- Joins a robot's column to the pedestal below it, and gives the crane its lifting points.
- Datum: the column's axis, on the pedestal deck's top face.
- Column above: 300 mm square outside, 6 mm wall.
- Deck below: 400 mm square, corners R30, with a 260 mm square opening for cables, also R30.
- Deck's M12 threads: (±176, ±110) and (±110, ±176). Its 10 mm dowels: (176, 0) and (-176, 40).
- Deck has free 18 mm holes at (±170, ±170) under the lifting points. M16 eye bolts are used.
- A rubber strip lines the opening and reaches 8 mm onto the top face.
- Loads: 3,900 N m of tilt in a brisk lift; about 515 kg on four eyes.
- 150 a year, indoors.

The deck settles the outline and the hole pattern, so what I choose is the thickness. If only the outermost two screws on a side held the tilt, each would pull 3,900 / (2 x 0.352) = 5.5 kN. The column's face is 26 mm inside them, which bends the plate with 143 N m. Spread over 52 mm of 15 mm plate, that is 73 MPa, low for S235.

The same 15 mm gives an M16 eye nearly its own diameter of thread, and the bolt's end runs on into the deck's free hole. Each eye sits at the centre of its R30 corner, with 22 mm of steel outside its thread.

The opening matches the deck's, so one strip lines both, and 14 mm of plate stays inside the column for its 8 mm leg. Outline and openings are laser-cut. The plate is welded to the column and stress-relieved, then faced, tapped and reamed, because welding pulls it out of flat.

CAD program (CadQuery, mm):

```python
"""Base foot."""

import cadquery as cq


def corners(x, y):
    return [(x, y), (-x, y), (-x, -y), (x, -y)]


CLEAR = {4: 4.5, 5: 5.5, 6: 6.6, 8: 9, 10: 11, 12: 13.5}
DOWEL = 10
DECK_W = 400
DECK_T = 15
DECK_HOLE = 260
DECK_R = 30
DECK_SCREWS, DECK_DOWELS = corners(176, 110) + corners(110, 176), [(176, 0), (-176, 40)]
LIFTING_EYES, LIFTING_THREAD = corners(170, 170), 16  # for four DIN 580 eye bolts; the sheet hood that covers pedestal and foot is off while they are in

screw_hole = CLEAR[12]
eye_hole = LIFTING_THREAD


def rounded_plate(width):
    return cq.Workplane("XY").rect(width, width).extrude(DECK_T).edges("|Z").fillet(DECK_R)


deck = (
    rounded_plate(DECK_W)
    .cut(rounded_plate(DECK_HOLE))
    .faces(">Z")
    .workplane(origin=(0, 0, DECK_T))
    .pushPoints(DECK_SCREWS)
    .hole(screw_hole)
    .faces(">Z")
    .workplane(origin=(0, 0, DECK_T))
    .pushPoints(DECK_DOWELS)
    .hole(DOWEL)
    .faces(">Z")
    .workplane(origin=(0, 0, DECK_T))
    .pushPoints(LIFTING_EYES)
    .hole(eye_hole)
)

result = deck
```
